High above an operator's place, one crossbar carries the work light and a screen.

All positions are from the bar's middle, x to the right.
- It fits between two posts whose facing sides are 1,236 mm apart. An M8 screw comes through each post on the bar's axis and reaches 19 mm into it.
- The light's bracket lies flat on top, over x -167 to 167, held by M5 screws at x ±150. Light and bracket weigh 50 N and hang forward.
- The screen hangs from an upright rod with an M8 thread, directly below x 75. Its M8 x 40 cap screw drops in from above. It weighs about 50 N.
- Together they twist the bar with about 12 N m.
- Lamps may be shifted or added later.
- Needed: 12 a year.

Lamps will be shifted, so the bar wants threads anywhere along its length. Slotted 30 x 30 aluminium profile gives that with M5 slot nuts, and needs only a saw, a drill and a tap.

I cut it to 1,236 mm and tap the core M8 at both ends, 24 mm deep for the 19 mm of screw.

The light's bracket covers the place where the screen's screw goes in. An 8 mm high head on the surface would lift it. The hole at x 75 is therefore 14 mm wide for the first 9 mm and 8.4 mm below, and the head ends 1 mm under the surface.

Each end has one central screw, so only friction stops the bar from turning. At 15 N m a screw clamps with about 9 kN; with a friction of 0.15 at 11 mm radius it holds 15 N m, against 6 N m from the load. These two screws must be tightened with a torque wrench.

The part in FreeCAD (millimetres):

```python
"""Lamp rail."""

import FreeCAD as App
import Part
from FreeCAD import Vector

X = Vector(1, 0, 0)
Z = Vector(0, 0, 1)
BOTH = (-1, 1)

PROFILE, HALF = 30, 15
SLOT, SLOT_LIP, CORE_BORE, CORE_THREAD = 8.2, 2.2, 6.8, 24
SLOT_DEPTH = 9
SLOT_ROOM = 16.5
STATIONS = (0, 90, 180, 270)
GUIDE_X = 633
MONITOR_AT = (75, -495, 1728)


def symmetric(*points):
    """The right half of an outline, with its left half."""
    return [*points, *((-x, y) for x, y in reversed(points))]


def drill(seat, way, d, depth):
    """A drill that enters at the seat, whose way looks out of the work."""
    return Part.makeCylinder(d / 2, depth, seat, way * -1)


def slotted_section(length):
    """Aluminium profile with 8 mm slots: 30 x 30."""
    room = SLOT_ROOM / 2
    floor, lip, web = HALF - SLOT_DEPTH, HALF - SLOT_LIP, 1.75
    start = -length / 2

    body = Part.makeBox(length, PROFILE, PROFILE, Vector(start, -HALF, -HALF))
    body = body.makeFillet(2, [e for e in body.Edges if e.Length > PROFILE + 1])

    points = symmetric((floor - web, floor), (room, room + web), (room, lip), (SLOT / 2, lip), (SLOT / 2, HALF))
    corners = [Vector(start, y, z) for y, z in points]
    slot = Part.Face(Part.makePolygon(corners + corners[:1])).extrude(X * length)
    cuts = [slot.rotated(Vector(0, 0, 0), X, a) for a in STATIONS]
    cuts.append(Part.makeCylinder(CORE_BORE / 2, length, Vector(start, 0, 0), X))
    return body.cut(cuts)


def tap_cores(length):
    return [drill(X * (s * length / 2), X * s, 8, CORE_THREAD) for s in BOTH]


def bolt_ways(seat, way):
    """Cross holes for the M8 frame bolts, whose heads sink to the slot's floor."""
    return [drill(seat, way, 14, SLOT_DEPTH), drill(seat, way, 8.4, PROFILE)]


LAMP_RAIL_BOLT = Vector(MONITOR_AT[0], 0, HALF)
length = 2 * GUIDE_X - PROFILE

bar = slotted_section(length)
for tool in tap_cores(length) + bolt_ways(LAMP_RAIL_BOLT, Z):
    bar = bar.cut(tool)

result = bar.removeSplitter()
Part.show(result)
```
